In a mecanum wheel, two metal plates hold the rollers. This part keeps the plates apart, centred and in step with each other. Zero is the wheel's middle, with z along the axle.

- Plate inner faces at z = ±14. Each plate is 1.5 thick, with a 16 mm bore and a keyway 2.2 wide that reaches 9.1 from the axle, in line with a bolt hole.
- Three M2.5 bolts on a 24 circle run through plates and core and clamp them to a hub.
- The hub's boss, 13.6 across, enters from one side and ends 1.5 short of the middle. Either side may be the inner one.
- Rollers come within 25.5 of the axle.
- Load: 33 N on the wheel and 0.24 N m of drive torque.
- Dry rooms, some dust.
- 4,000 a year.

Since either side may face the hub, I make both halves alike and part the mould at the middle, with 0.6° of draft each way. The material is PA6-GF30, stiff enough to stand between clamped plates.

The drum is 32 mm across and 28 long. A solid one would sink and warp, so three curved pockets are cored from each end. They leave walls of 1.2 to 2 mm and a 2 mm web in the middle, and the bolts pass between them.

A 15.8 mm spigot at each end centres its plate. It is 1.3 mm long, so it stays below the plate's outer face. A 2 mm key on each spigot sets both plates to the same angle, which the rollers between them need. The bore narrows from 14 mm at the ends to 13.7 in the middle, so the boss still enters with about 0.1 mm to spare at its tip. Torque asks little: 0.24 N m is 7 N at each bolt.

The part in CadQuery (millimetres):

```python
"""Wheel core."""

import math
import cadquery as cq

CLEAR_M25 = 2.7
WHEEL_W = 31
PLATE_T = 1.5
BOLT_RING = 12
BOLTS = 3
DRUM_D, DRUM_BORE, DRUM_WALL, SPIGOT_D, SPIGOT_L, DRAFT = 32, 14, 2, 15.8, 1.3, 0.6
DRUM_L = WHEEL_W - 2 * PLATE_T
SPIGOT_LEAD = 0.3
SPIGOT_KEY = 2
POCKET_START, POCKET_ARC, POCKET_R = 27, 66, 0.8  # cored from both ends

half, lean = DRUM_L / 2, math.tan(math.radians(DRAFT))
inner, outer = DRUM_BORE / 2, DRUM_D / 2


def polar(radius, angle):
    return radius * math.cos(math.radians(angle)), radius * math.sin(math.radians(angle))


core = (
    cq.Workplane("XZ")
    .polyline([
        (inner - (half + SPIGOT_L) * lean, 0), (outer, 0), (outer - half * lean, half), (SPIGOT_D / 2, half),
        (SPIGOT_D / 2, half + SPIGOT_L - SPIGOT_LEAD), (SPIGOT_D / 2 - SPIGOT_LEAD, half + SPIGOT_L), (inner, half + SPIGOT_L),
    ])
    .close()
    .revolve(360, (0, 0, 0), (0, 1, 0))
)

key = (
    cq.Workplane("XY", origin=(0, 0, half))
    .center(SPIGOT_D / 4, 0)
    .slot2D(SPIGOT_D / 2 + SPIGOT_KEY, SPIGOT_KEY)
    .extrude(SPIGOT_L - SPIGOT_LEAD)
    .cut(
        cq.Workplane("XY", origin=(0, 0, half))
        .circle(SPIGOT_D / 2 - SPIGOT_LEAD)
        .extrude(SPIGOT_L - SPIGOT_LEAD)
    )
)
core = core.union(key)

pocket_w = outer - inner - 2 * DRUM_WALL + 0.6
r_in = (inner + outer - pocket_w) / 2
r_out = r_in + pocket_w
start, middle, end = POCKET_START, POCKET_START + POCKET_ARC / 2, POCKET_START + POCKET_ARC
pocket = (
    cq.Workplane("XY", origin=(0, 0, -half))
    .moveTo(*polar(r_out, start))
    .threePointArc(polar(r_out, middle), polar(r_out, end))
    .tangentArcPoint(polar(r_in, end), relative=False)
    .threePointArc(polar(r_in, middle), polar(r_in, start))
    .tangentArcPoint(polar(r_out, start), relative=False)
    .close()
    .extrude(half - DRUM_WALL / 2, taper=DRAFT)
    .faces(">Z")
    .edges()
    .fillet(POCKET_R)
    .mirror("XY")
)
for k in range(BOLTS):
    core = core.cut(pocket.rotate((0, 0, 0), (0, 0, 1), k * 360 / BOLTS))

for k in range(BOLTS):
    x, y = polar(BOLT_RING, k * 360 / BOLTS)
    bolt_hole = cq.Solid.makeCone(CLEAR_M25 / 2, CLEAR_M25 / 2 + half * lean, half, cq.Vector(x, y, 0))
    core = core.cut(cq.Workplane(obj=bolt_hole))

result = core.mirror("XY", union=True)
```
